On the front of a robot's column, a steel box section 254 mm wide, two rails and a rack must lie true to one another. From the column's centre plane, the rails (34 mm wide, 2,376 mm long, M8 screws every 80 mm from 28 mm off each end) are centred at 90 mm on each side; the rack (29 × 29 × 1,998 mm, 16 M8 screws 178 mm from the plane and 124.9 mm apart, the end ones half that from its ends) has its back at 169 mm on one side and starts 192 mm above the rails' lower ends. Each guide block pulls with up to 7.5 kN in normal work, the rack takes 8 kN along its length and 2.9 kN toward the plane, and 150 columns are built a year for dusty halls.

Rails and rack need common seats that a welded column can't give by itself. So one piece of 12.7 mm S235 plate is laser-cut as a ladder and welded on, and its seats are milled afterwards in one setting.

One side is 127 mm wide and reaches past the column to carry the rack; the other is 50.8 mm. Four rungs, 40 mm wide, hold the two together. Each has a 9 mm hole for a stud that clamps the column for milling.

The seats are cut 3 mm deep. The 9.7 mm left gives an M8 thread more than seven turns. A shoulder stands behind the rack and takes its 2.9 kN. The rail beside the rack lies against a second shoulder; the other rail has none and is lined up from the first, so that two fixed edges can't fight each other. Twelve slots of 150 × 34 mm take almost 6 kg out of the wide side.

CAD program (build123d, mm):

```python
"""Rack pad. A ladder that carries both rails and the rack, on seats milled in one setting. The rail beside the rack lies against a shoulder; the other is lined up from it.
x runs up the column from the rails' lower ends, y is measured from the column's centre plane with the rack toward -y, and z = 0 is the welded back."""

import math
from build123d import *

PLATE_12 = 12.7
CLEAR = {3: 3.4, 4: 4.5, 5: 5.5, 6: 6.6, 8: 9, 10: 11, 12: 13.5, 14: 15.5, 16: 17.5}
TUBE_Y = 254
RAIL_Y = 90
RAIL_Z = 686
RAIL_L = 2376
RAIL_W = 34
RAIL_PITCH = 80
RAIL_END = 28
PAD_IN, RAIL_PAD_W, RACK_PAD_W, PAD_SEAT, RAIL_ROOM = 63.5, 50.8, 127, 3, 3
RUNGS, RUNG_W, RUNG_END = 4, 40, 240  # they make one piece of the two rails' pads; studs through them and the tube hold the column for milling
LIFT_MODULE = 3
RACK_Y = 169
RACK_TEETH = 212
RACK_HOLE_Y = 178
RACK_HOLES = 16
RACK_PITCH = math.pi * LIFT_MODULE
RACK_L = RACK_TEETH * RACK_PITCH
DRIVE_Z = 1538
RACK_Z = DRIVE_Z - 70 * RACK_PITCH
X, Y, Z = Vector(1, 0, 0), Vector(0, 1, 0), Vector(0, 0, 1)
DOWN = (Align.CENTER, Align.CENTER, Align.MAX)


def at(x=0, y=0, z=0, up=Z, along=None):
    """A place whose z points along up."""
    return Location(Plane((x, y, z), x_dir=along or (Y if abs(up.X) > 0.9 else X), z_dir=up))


def spots(points, z=0, up=Z):
    return [at(x, y, z, up) for x, y in points]


def drill(places, d, depth):
    with Locations(*places):
        Cylinder(d / 2, depth, align=DOWN, mode=Mode.SUBTRACT)


def block(x0, x1, y0, y1, z0, z1, mode=Mode.ADD):
    with Locations((x0, y0, z0)):
        Box(x1 - x0, y1 - y0, z1 - z0, align=Align.MIN, mode=mode)


RAIL_HOLES = list(range(RAIL_END, RAIL_L, RAIL_PITCH))
RUNG_X = [RUNG_END + k * (RAIL_L - 2 * RUNG_END) / (RUNGS - 1) for k in range(RUNGS)]
RACK_SCREWS = [RACK_L * (k + 0.5) / RACK_HOLES for k in range(RACK_HOLES)]

rack_holes, half = [RACK_Z - RAIL_Z + x for x in RACK_SCREWS], RAIL_W / 2
with BuildPart() as pad:
    with BuildSketch():
        for y0, y1 in ((-PAD_IN - RACK_PAD_W, -PAD_IN), (PAD_IN, PAD_IN + RAIL_PAD_W)):
            with Locations((0, y0)):
                Rectangle(RAIL_L, y1 - y0, align=Align.MIN)
        with Locations(*((x, 0) for x in RUNG_X)):
            Rectangle(RUNG_W, 2 * PAD_IN)
        with Locations((RAIL_L / 2, -(TUBE_Y / 2 + RACK_Y) / 2 + 8)), GridLocations(RAIL_L / 12, 1, 12, 1):
            SlotOverall(150, 34, mode=Mode.SUBTRACT)
    extrude(amount=PLATE_12)
    for y0, y1 in ((-PAD_IN - RACK_PAD_W, -RACK_Y), (-RAIL_Y - half - RAIL_ROOM, half - RAIL_Y), (RAIL_Y - half - RAIL_ROOM, PAD_IN + RAIL_PAD_W)):
        block(0, RAIL_L, y0, y1, PLATE_12 - PAD_SEAT, PLATE_12, Mode.SUBTRACT)
    drill(spots([(x, y) for x in RAIL_HOLES for y in (-RAIL_Y, RAIL_Y)] + [(x, -RACK_HOLE_Y) for x in rack_holes], PLATE_12), 8, PLATE_12)
    drill(spots([(x, 0) for x in RUNG_X], PLATE_12), CLEAR[8], PLATE_12)

result = pad.part
```
